- Takes belt drive into a robot's wrist and turns a mitre gear. All distances run outward along the shaft from the point where the gears' axes cross.
- Mitre gear: bore 10 mm, 3 mm keyway, back at 33 mm, with a 1 mm shim behind it. The mating gear's 10 mm shaft ends 12 mm from the datum.
- Two ball bearings 15 × 28 × 7, at 34 to 41 and 58 to 65 mm. They are pressed on the shaft; their inner rings are 19.2 mm outside.
- A lip seal for 15 mm runs at 43 to 50 mm, between greased and dry space.
- Belt pulley: bore 14 mm, 5 mm keyway, from 70 to 89 mm.
- Torque 0.64 N m, 1.92 at starting; up to 4800 rpm, both ways.
- Quantity: 300 a year.

The neighbours set the journals, so the work lies in the steps between them. I turn the shaft from C45, 77 mm long, and harden and grind the 14.95 mm track, where the seal's lip would wear soft steel.

A 19 mm collar between 65 and 70 mm separates pulley and bearing. It stays just inside the 19.2 mm inner ring, so it can't rub on the seal or the outer ring. The two bearing seats are 15.01 mm for a light press. The step to the thin end stands at 34.2 mm, 0.2 mm short of the bearing's face, so the shim rests on the ring and not on the shaft's step.

The collar lets the seal and the bearings on only from the thin end, which sets two more shapes. At the 34.2 mm step a plain 0.4 mm chamfer would start at 14.2 mm and could cut the seal's lip. A smooth cone at 30° to the axis leads the lip on instead, from 13 mm at the step to full size at 35.9 mm; the bearing keeps 5.1 mm of seat. The outer bearing has to cross the seal's track, and at 15.01 mm it would be pressed across and could score it. From 42 to 57 mm the shaft is ground to 14.95 mm, so that the ring slides over. Short ramps lead back to 15.01 mm at 41.2 and 57.8 mm, just clear of the bearings. The outer bearing is still pressed across the inner seat, but no lip runs there.

The thin end is 10 mm and stops 12 mm from the crossing point, level with the mating shaft. Its keyseat, 1.9 mm deep, is the weak place. Taken as 8.1 mm round, it sees 16 × 1920 / (π × 8.1³) = 18 MPa of shear at starting, which is low for C45.

The part in FreeCAD (millimetres):

```python
"""Cross shaft, along y. The gears' axes cross at the origin, and the brief's distances run toward -y."""

import math
import FreeCAD as App
import Part
from FreeCAD import Vector

SEAT = 0.02  # for press fits: the bearings' seat is half of this over their bore

WRIST_Y = 64
MOTOR_SHAFT, MOTOR_SHOULDER, MOTOR_KEY = 14, 6, (5, 5, 16)  # a 400 W motor; the 200 W motor that drives this shaft has the same shaft end, key and shoulder, and only these are used here
KEYWAY = {3: 1.4, 5: 2.3, 6: 2.8}  # DIN 6885, depth in the hub
PULLEY_L = 19
MITRE_BACK = 33
SHIM_T = 1

# the keyed ends of the shaft: diameter and key (width, height, length)
PULLEY_STUB, MITRE_STUB = (MOTOR_SHAFT, MOTOR_KEY), (10, (3, 3, 16))  # 3.2 of rim stays between the mitre's keyway and its teeth

SMALL_BEARING = (15, 28, 7)
TRUNNION_Y0 = -WRIST_Y - 1
TRUNNION_Y1 = -MITRE_BACK - SHIM_T
PULLEY_Y = WRIST_Y + MOTOR_SHOULDER  # where the pulleys' hubs begin
CROSS_END = -12
BEARING_SEAT, STEP_Y = SMALL_BEARING[0] + SEAT / 2, TRUNNION_Y1 - 0.2
TRACK_D, TRACK_Y0, TRACK_Y1 = 14.95, -57, -42  # the seal's lip runs here, and the outer bearing slides over it to its seat
LIP_LEAD, LIP_TIP = 30, 13  # angle and first diameter of the cone that leads the seal's lip on

lead = 0.4
pulley_d, collar_d, mitre_d = PULLEY_STUB[0] - 0.01, 19, MITRE_STUB[0] - 0.01
pulley_end = -PULLEY_Y - PULLEY_L

# (diameter, level) corners, with a chamfer at both ends and on each step's edge; a low step is a ramp
CROSS_STEPS = [
    (pulley_d - 2 * lead, pulley_end),
    (pulley_d, pulley_end + lead),
    (pulley_d, -PULLEY_Y),
    (collar_d - 2 * lead, -PULLEY_Y),
    (collar_d, -PULLEY_Y + lead),
    (collar_d, TRUNNION_Y0 - lead),
    (collar_d - 2 * lead, TRUNNION_Y0),
    (BEARING_SEAT, TRUNNION_Y0),
    (BEARING_SEAT, TRACK_Y0 - 2 * lead),
    (TRACK_D, TRACK_Y0),
    (TRACK_D, TRACK_Y1),
    (BEARING_SEAT, TRACK_Y1 + 2 * lead),
    (BEARING_SEAT, STEP_Y - (BEARING_SEAT - LIP_TIP) / 2 / math.tan(math.radians(LIP_LEAD))),
    (LIP_TIP, STEP_Y),  # the cone, in place of the step's chamfer
    (mitre_d, STEP_Y),
    (mitre_d, CROSS_END - lead),
    (mitre_d - 2 * lead, CROSS_END),
]
corners = [(0, pulley_end)] + CROSS_STEPS + [(0, CROSS_END), (0, pulley_end)]
profile = Part.Face(Part.makePolygon([Vector(0, y, d / 2) for d, y in corners]))
CROSS_SHAFT = profile.revolve(Vector(0, 0, 0), Vector(0, 1, 0), 360)

CROSS_KEYS = [-PULLEY_Y - PULLEY_L / 2, (TRUNNION_Y1 + CROSS_END) / 2 - 0.5]


def keyseat(middle, shaft, key):
    """A keyseat on the +x side of a shaft along y, DIN 6885."""
    width, height, length = key
    r = width / 2
    y0, y1 = [middle + s * (length - width) / 2 for s in (-1, 1)]
    top, floor = shaft / 2 + 1, shaft / 2 + KEYWAY[width] - 0.3 - height
    outline = Part.Wire([
        Part.LineSegment(Vector(floor, y0, -r), Vector(floor, y1, -r)).toShape(),
        Part.Arc(Vector(floor, y1, -r), Vector(floor, y1 + r, 0), Vector(floor, y1, r)).toShape(),
        Part.LineSegment(Vector(floor, y1, r), Vector(floor, y0, r)).toShape(),
        Part.Arc(Vector(floor, y0, r), Vector(floor, y0 - r, 0), Vector(floor, y0, -r)).toShape(),
    ])
    return Part.Face(outline).extrude(Vector(top - floor, 0, 0))


CROSS_SEATS = [keyseat(y, *stub) for y, stub in zip(CROSS_KEYS, (PULLEY_STUB, MITRE_STUB))]

result = CROSS_SHAFT.cut(CROSS_SEATS)
Part.show(result)
```
